In a waste gas burner, flame and gas drop through a hole in the top of a horizontal pipe, into a fast cross flow of air. The air sweeps them along the top of the pipe, and this piece turns them down into the middle of the stream.

- Pipe: 316L, bore 102.3 mm. Datum: the pipe's axis and the axis of the hole, which is 100 mm across.
- Air flows at 118 to 260 L/s. The piece stands downstream of the hole and must not reach under it.
- It should guide the flame towards the pipe's axis, ending within 10 mm of it.
- At least 45% of the bore must stay open.
- It goes in through the pipe's open end and is fixed for life.
- About 450 °C, with steam, hydrides and silica dust. The pipe itself stays near 200 °C.
- 100 a year.

A flat plate leaning at 45° does the turning: its top lies nearest the hole, and it slopes down and downstream, so that its underside presses the flame down towards the axis. A plate cut to fit a round bore at that angle is part of an ellipse, with half-axes of 51.15 / sin 45° = 72.3 mm and 51.15 mm. An edge on that ellipse follows the bore.

The ellipse is cut off 8 mm short of its centre, which lies on the pipe's axis, 106 mm downstream of the hole's. The plate so begins 2.7 mm beyond the hole. With the plate's thickness counted, the lower edge ends 3.5 mm above the pipe's axis. The plate then covers about 44% of the bore and leaves 56% open.

It is 3 mm 316L, the same steel as the pipe, so the two weld well. They don't grow alike: the plate is some 250 K hotter, and widens about 0.5 mm more than the bore. 4 in pipe may also be 0.8 mm under size, so a plate that followed the bore all round could be 1.3 mm too wide. The curved edge therefore lies on the bore only at the top, over a width of 40 mm, and only there is it welded. Below that it stands 1 mm back on both sides, which takes up the 1.3 mm and leaves 0.7 mm over. In the smallest pipe the whole plate sits about 0.4 mm lower.

The force is small: at 260 L/s the air under the edge runs at 57 m/s, and its head of 1.9 kPa on 3,650 mm² makes about 7 N, which the short weld bears easily. The piece is one laser-cut outline with no bend.

CAD program (FreeCAD, mm):

```python
"""Baffle. Half an ellipse. The top of its curved edge lies on the pipe's bore
and is welded there; the sides stand clear of the bore.

Drawn flat. The origin is the ellipse's centre, on the pipe's axis and 106 mm
downstream of the hole's; +x runs up the slope, towards the hole, and -z is
the underside, which meets the flame.
"""

import math
import FreeCAD as App
import Part
from FreeCAD import Vector

PIPE_D, PIPE_WALL = 114.3, 6
BORE_R = PIPE_D / 2 - PIPE_WALL
BAFFLE_T = 3
BAFFLE_ANGLE = 45
BAFFLE_SHORT = 8
BAFFLE_WELD = 40  # width of the top of the edge, which lies on the bore
BAFFLE_PLAY = 1  # from the sides to the bore, for heat and for pipe under size

lean = math.radians(BAFFLE_ANGLE)
major_r = BORE_R / math.sin(lean)
free_major, free_minor = major_r - BAFFLE_PLAY, BORE_R - BAFFLE_PLAY
ellipse = Part.Ellipse(Vector(0, 0, 0), major_r, BORE_R)
free_ellipse = Part.Ellipse(Vector(0, 0, 0), free_major, free_minor)
end = math.acos(BAFFLE_SHORT / free_major)
half_y = free_minor * math.sin(end)

# The steps between the welded top and the free sides
weld_y = BAFFLE_WELD / 2
weld_end = math.asin(weld_y / BORE_R)
free_start = math.asin(weld_y / free_minor)
weld_x = major_r * math.cos(weld_end)
free_x = free_major * math.cos(free_start)

lower_side = Part.ArcOfEllipse(
    free_ellipse, 2 * math.pi - end, 2 * math.pi - free_start
).toShape()
lower_step = Part.LineSegment(
    Vector(free_x, -weld_y, 0), Vector(weld_x, -weld_y, 0)
).toShape()
lower = Part.ArcOfEllipse(ellipse, 2 * math.pi - weld_end, 2 * math.pi).toShape()
upper = Part.ArcOfEllipse(ellipse, 0, weld_end).toShape()
upper_step = Part.LineSegment(
    Vector(weld_x, weld_y, 0), Vector(free_x, weld_y, 0)
).toShape()
upper_side = Part.ArcOfEllipse(free_ellipse, free_start, end).toShape()
chord = Part.LineSegment(
    Vector(BAFFLE_SHORT, half_y, 0), Vector(BAFFLE_SHORT, -half_y, 0)
).toShape()
profile = Part.Face(Part.Wire(
    [lower_side, lower_step, lower, upper, upper_step, upper_side, chord]
))
baffle = profile.extrude(Vector(0, 0, -BAFFLE_T))

result = baffle
Part.show(result)
```
